This part joins the arm hinge of a spraying quadcopter to its motor pod. Measure from its inner end.

- Hinge socket: 40.1 mm bore, from 0 to 59 mm. M3 screws enter from both sides, level, at 53 mm, and pass through the part.
- Pod socket: 40.1 mm bore, from 284 to 330 mm, where it ends. M3 screws pass through from both sides at 290 mm. At 305 mm three M3 screw tips stand in the part as dowels: top, left and right.
- Load: 216 N upward on the rotor axis, at 390 mm.
- Two 5 mm leads and one 3 mm lead run inside in loose turns that need a clear 32 mm.

It works in farm chemicals and is hosed down daily. Dents must show. We need 400 a year at low cost.

The two sockets set the 40 mm outside diameter and 330 mm length, so wall and material are what is left to choose. Bending peaks at the hinge socket's mouth: 216 N × 331 mm = 71 N m. A 1 mm wall gives a section modulus of 1,165 mm³ and 61 MPa, about a quarter of 6061-T6's yield. The 38 mm bore clears the leads' 32 mm.

Aluminium shows a dent where a composite may hide a crack, and it is cheap as stock tube. It is sawn to length, drilled and anodised against the chemicals; it weighs about 110 g.

The 3.4 mm holes at 53 and 290 mm run level through both walls, where vertical bending stress is nil. The three dowel holes at 305 mm are 3.1 mm, for a close fit on the screw tips, and go through one wall each. The top one lies where bending has dropped to 18 N m.

The model, in CadQuery:

```python
"""Outer tube."""

import cadquery as cq

ROTOR_R = 815
ARM_D, TUBE_WALL = 40, 1
CLEAR = {2: 2.4, 3: 3.4, 4: 4.5, 5: 5.5, 6: 6.6}  # ISO 273 medium clearance holes
HINGE_R = 389
OUTER_SEAT = 36
OUTER_END = 95
RING_W = 12
POD_KEY = -85
POD_END = -106
POD_SEAT = -60

OUTER_TUBE_FROM = HINGE_R + OUTER_SEAT
OUTER_TUBE_LEN = ROTOR_R + POD_SEAT - OUTER_TUBE_FROM
RING_AT = (HINGE_R + OUTER_END - RING_W / 2, ROTOR_R + POD_END + RING_W / 2)
KEY_X = ROTOR_R + POD_KEY - OUTER_TUBE_FROM

tube = cq.Workplane("YZ").circle(ARM_D / 2).circle(ARM_D / 2 - TUBE_WALL).extrude(OUTER_TUBE_LEN)

# ring screws, through both walls along y
ring_holes = (
    cq.Workplane("XZ")
    .pushPoints([(x - OUTER_TUBE_FROM, 0) for x in RING_AT])
    .circle(CLEAR[3] / 2)
    .extrude(ARM_D, both=True)
)

# pod keys, from both sides along y and from the top
side_keys = cq.Workplane("XZ").center(KEY_X, 0).circle(3.1 / 2).extrude(ARM_D, both=True)
top_key = cq.Workplane("XY").center(KEY_X, 0).circle(3.1 / 2).extrude(ARM_D)

result = tube.cut(ring_holes).cut(side_keys).cut(top_key)
```
